This is a gantry robot's bridge; a loaded carriage runs along its side. Datum: its centre, X to the back, Y along, Z up.

- Two rails, 46 × 18 mm, lie on X −68, inner edges at Z ±58, M8 screws 16 mm further out. Rollers and their housings come within 96 mm of Z 0.
- A 24 mm rack lies on Z 90, back edge at X 47, M6 screws at X 39.
- Seats and tray brackets bolt under Z −90, M8 at X ±20, anywhere along Y. The free span is 4.6 m; the last seats stand 1.1 m beyond it at each end.
- Rail rows are 6,881 mm long. Beyond each end come 2 mm of room and a 50 mm stop block on a 63 × 16 × 10 key, taking 5.6 kN.
- Back, X 68: M6 fittings at Z ±44; M8 studs at Z 78, Y 400, 1,200, 2,000.
- Customers add M6 nuts between the rails, near the ends.

Moving load 3.3 kN; sag at most 3 mm. 60 a year.

Fixings along 7 m call for slots, and slots call for an extrusion. At 60 lengths a year a die pays. The length follows from the rows: 6,881 + 2 × 52 = 6,985 mm.

A 146 × 90 mm oval void leaves about 39 × 10⁶ mm⁴. In 6063-T6 that sags 2.4 mm under the moving load over 4.6 m as a simple span. Beam, rails, rack and cable tray, about 48 kg a metre, add 1.0 mm, and 3.4 mm would be too much. But the beam runs on over its seats. Clamped ends would leave 2.4 / 4 + 1.0 / 5 = 0.8 mm, and stiff seats 1.1 m apart hold (3 / 1.1) / (3 / 1.1 + 2 / 4.6) = 86% as well: 3.4 − 0.86 × 2.6 = 1.2 mm. That leaves 1.8 mm for the give of the columns. The closed wall also resists the twist of a load hung at the side.

An extruded face isn't straight enough for rails. Their seats, and the rack's, are milled in one holding against 3 mm shoulders, with a relief groove at each foot. Slots for M8 lie under the rails and in the underside, slots for M6 under the rack and on both sides.

Thirty-six windows, 33 × 12 mm, let customers drop in nuts near the ends. A keyway 3 mm deep takes each stop block's push: it crosses three of the slots, which leaves 32 mm of straight flank, and 5,600 / (32 × 3) = 58 MPa.

The part in build123d (millimetres):

```python
"""Beam. Drawn with X to the back, Y up and Z along, toward the brief's -Y."""

from build123d import *

PITCH = {5: 0.8, 6: 1, 8: 1.25, 10: 1.5, 12: 1.75, 16: 2}
CORE = {5: 4.2, 6: 5, 8: 6.8, 10: 8.5, 12: 10.2, 16: 14}  # tap drill
EDGE_BREAK = 0.3
SLOT_8, SLOT_6 = (8.2, 4.5, 17, 13), (6.2, 3, 12.6, 9.5)
TIP_GROOVE = 1  # in the floor of the slots under the rails and the rack, whose screws fill their nuts
BEAM_L = 6985
BEAM_W = 136
BEAM_H = 180
BEAM_R = 3
BEAM_VOID, BEAM_PORT_D = (146, 90), 13
BEAM_PORTS = [(x, y) for x in (-41, 41) for y in (-68, 68)]
BEAM_CHAMBERS = [(-54.75, 0, 7.5, 104), (51.75, 0, 7.5, 104)]  # centre, width, height
SHOULDER, RIB_PITCH = 3, 22
SEAT_SLOT = 20
NUT_WINDOW, NUT_WINDOW_DEEP = (33, 12), 4  # where slot nuts for the user's fittings drop in
WINDOWS_AT = sorted(end * (2516 + 138 * group + 44 * k) for end in (-1, 1) for group in range(2) for k in range(3))  # from the middle
WINDOW_ROWS = (-RIB_PITCH, 0, RIB_PITCH)
NUT_WINDOWS = [(along, row) for row in WINDOW_ROWS for along in WINDOWS_AT]
RAIL_SCREW_LINE = 16
BEAM_GAUGE = 58
RACK_SCREW_LINE = 8
RACK_BACK = 47
TOP_SLOT = RACK_BACK - RACK_SCREW_LINE
SEAT_CORNERS, SEAT_RELIEF = [(-BEAM_W / 2, s * BEAM_GAUGE) for s in (-1, 1)] + [(RACK_BACK, BEAM_H / 2)], 1  # a groove at the foot of each shoulder
STOP_L = 50
STOP_KEY = (63, 16, 10)
STOP_KEY_IN_BEAM = 3
CHAIN_ROLLERS, CHAIN_ROLLER_Z = (400, 1200, 2000), 78  # along the brief's Y, and up: M8 studs of rollers that carry an energy chain
SPINDLE_STUD = 12
X = Vector(1, 0, 0)
Z = Vector(0, 0, 1)


def at(origin, z=Z, x=None):
    """A place with its z axis, and its x axis where that matters."""
    return Plane(origin=origin, z_dir=z, x_dir=x).location


def outline(points):
    """A polygon; a third number rounds that corner."""
    with BuildSketch() as sketch:
        Polygon(*[p[:2] for p in points], align=None)
        for x, y, r in (p for p in points if len(p) > 2):
            fillet(sketch.vertices().sort_by_distance((x, y, 0))[0], r)
    return sketch.sketch


def t_slot(size, groove=0):
    """A T slot under a face that looks along +y; a groove in its floor clears the screws' tips."""
    opening, lip, width, depth = size
    half = [(opening / 2, 1), (opening / 2, -lip), (width / 2, -lip), (width / 2, -depth)]
    if groove:
        half += [(opening / 2, -depth), (opening / 2, -depth - groove)]
    return outline(half + [(-x, y) for x, y in half[::-1]])


def beam_section():
    """The seats and shoulders of rails and rack are machined."""
    w, h = BEAM_W / 2, BEAM_H / 2
    with BuildSketch() as section:
        RectangleRounded(BEAM_W, BEAM_H, BEAM_R)
        with Locations((-w, 0)):
            Rectangle(2 * SHOULDER, 2 * BEAM_GAUGE)  # the rails lie against this land
        with Locations((RACK_BACK + SHOULDER, h)):
            Rectangle(2 * SHOULDER, 2 * SHOULDER)  # and the rack against this one
        with Locations(*SEAT_CORNERS):
            Circle(SEAT_RELIEF, mode=Mode.SUBTRACT)
        SlotOverall(*BEAM_VOID, rotation=90, mode=Mode.SUBTRACT)
        for x, y, width, height in BEAM_CHAMBERS:
            with Locations((x, y)):
                RectangleRounded(width, height, 2, mode=Mode.SUBTRACT)
        with Locations(*BEAM_PORTS):
            Circle(BEAM_PORT_D / 2, mode=Mode.SUBTRACT)
        with Locations(*[Location((-w, s * (BEAM_GAUGE + RAIL_SCREW_LINE)), 90) for s in (-1, 1)]):
            add(t_slot(SLOT_8, TIP_GROOVE), mode=Mode.SUBTRACT)
        with Locations(*[Location((s * SEAT_SLOT, -h), 180) for s in (-1, 1)]):
            add(t_slot(SLOT_8), mode=Mode.SUBTRACT)
        with Locations(*[Location((x, k * RIB_PITCH), turn) for x, turn in ((-w - SHOULDER, 90), (w, -90)) for k in range(-2, 3)], (-TOP_SLOT, h)):
            add(t_slot(SLOT_6), mode=Mode.SUBTRACT)
        with Locations((TOP_SLOT, h)):
            add(t_slot(SLOT_6, TIP_GROOVE), mode=Mode.SUBTRACT)
    return section.sketch


CHAIN_ROLLER_TAPS = [(BEAM_W / 2, CHAIN_ROLLER_Z, -y) for y in CHAIN_ROLLERS]
BEAM_LAND = Plane((-BEAM_W / 2 - SHOULDER, 0, 0), Z, -X)
STOP_KEYWAYS = [(end * (BEAM_L - STOP_L) / 2, 0) for end in (-1, 1)]

with BuildPart() as beam:
    extrude(beam_section(), BEAM_L / 2, both=True)
    chamfer([edge for face in beam.faces().filter_by(Axis.Z) for edge in face.edges()], EDGE_BREAK)
    with BuildSketch(BEAM_LAND):
        with Locations(*NUT_WINDOWS):
            SlotOverall(*NUT_WINDOW)
    extrude(amount=-NUT_WINDOW_DEEP, mode=Mode.SUBTRACT)
    with BuildSketch(BEAM_LAND):
        with Locations(*NUT_WINDOWS):
            SlotOverall(*[size + 2 * EDGE_BREAK for size in NUT_WINDOW])
    extrude(amount=-EDGE_BREAK, taper=45, mode=Mode.SUBTRACT)
    with BuildSketch(BEAM_LAND):
        with Locations(*STOP_KEYWAYS):
            SlotOverall(*STOP_KEY[:2], rotation=90)
    extrude(amount=-STOP_KEY_IN_BEAM, mode=Mode.SUBTRACT)
    with Locations(*[at(p, X) for p in CHAIN_ROLLER_TAPS]):
        Hole(8 / 2, SPINDLE_STUD + 2)
        Hole(CORE[8] / 2, SPINDLE_STUD + 2 + 3 * PITCH[8])

result = beam.part
```
